- Front collar of a robot's wrist: it covers the last gear unit and clamps it to the wrist.
- Datum: the wrist's front face, measured forward along the tool axis.
- Flanges to be clamped: 55 across, stacked from 0 to 11 mm.
- Ahead of them: the gear's nose, 42 across, to 22 mm; then its turning hub, 40 across, to 26; then the tool flange, also 40, to 36.
- Four M3 × 35 screws on a 49 circle, at 45°, into threads 9 mm deep in the wrist.
- The wrist swings ±130° between two forearm prongs whose inner faces are 60 mm apart; nothing may touch.
- Load: 37 N·m of tilting at peak.
- The tool axis needs a visible zero mark on the outside.
- Dry shop. 60 a year.

The prongs allow 60 mm, so the outside is a plain 58 mm cylinder, 1 mm clear on each side. A round part with one stepped bore is turned from 6061 tube.

The skirt has a 55.2 mm bore over the flanges, which leaves a 1.4 mm wall. It stops 0.2 mm short of the wrist, so the screws press the flanges and not the skirt.

From 11 to 27 mm the ring is thick, with a 42.4 mm bore that clears the gear's nose and the turning parts. Four 3.4 mm holes pass through it. A 35 mm screw then has 35 − 27 = 8 mm in the wrist. Tilting across the corners adds 37 / 0.049 = 755 N to one screw, well below the roughly 2 kN of an M3's preload.

A drilled spot, 2 mm across, marks the axis's zero.

The model, in FreeCAD:

```python
"""Nose cap."""

import math
import FreeCAD as App
import Part
from FreeCAD import Vector

CLEAR = {2.5: 2.9, 3: 3.4, 4: 4.5, 5: 5.5, 6: 6.6, 8: 9, 10: 11, 12: 13.5}
ZERO_MARK = (2, 1)
WRIST_HALF, WRIST_FACE, NOSE_END = 29, 46, 73
GEAR_14_THICK = 7
BOLT_CIRCLE, BOLT_COUNT, BOLT_M, BOLT_START = 49, 4, 3, 45
J6_SEAT = WRIST_FACE + 4
UP = Vector(0, 0, 1)


def slope(degrees):
    return math.tan(math.radians(degrees))


def polar(r, degrees):
    return r * math.cos(math.radians(degrees)), r * math.sin(math.radians(degrees))


def rim(shape, r, z):
    """The circular edges about z with this radius and height."""
    return [e for e in shape.Edges
            if isinstance(e.Curve, Part.Circle)
            and abs(e.Curve.Radius - r) < 1e-5
            and (e.Curve.Center - Vector(0, 0, z)).Length < 1e-5]


def zero_mark():
    """A drilled spot; a pair of them lines up at an axis's zero."""
    d, deep = ZERO_MARK
    spot = Part.makeCylinder(d / 2, deep + 1, Vector(0, 0, -deep))
    tip = Part.makeCone(d / 2, 0, d / 2 * slope(31), Vector(0, 0, -deep), Vector(0, 0, -1))
    return spot.fuse(tip)


def on_round(r, degrees, z):
    """A place on a cylinder about z, looking outward."""
    x, y = polar(r, degrees)
    return App.Placement(Vector(x, y, z), App.Rotation(UP, Vector(x, y, 0)))


long, flanges = NOSE_END - WRIST_FACE, J6_SEAT + GEAR_14_THICK - WRIST_FACE

cap = Part.makeCylinder(WRIST_HALF, long - 0.2, Vector(0, 0, 0.2))
cap = cap.cut(Part.makeCylinder(27.6, flanges))
cap = cap.cut(Part.makeCylinder(21.2, long + 1))
for r, z, bevel in [(WRIST_HALF, long, 1), (21.2, long, 0.3), (21.2, flanges, 0.5)]:
    cap = cap.makeChamfer(bevel, rim(cap, r, z))

for k in range(BOLT_COUNT):
    x, y = polar(BOLT_CIRCLE / 2, BOLT_START + 360 * k / BOLT_COUNT)
    cap = cap.cut(Part.makeCylinder(CLEAR[BOLT_M] / 2, long - flanges + 2, Vector(x, y, flanges - 1)))

mark = zero_mark()
mark.Placement = on_round(WRIST_HALF, 22.5, NOSE_END - WRIST_FACE - 4)
cap = cap.cut(mark)

result = cap
Part.show(result)
```
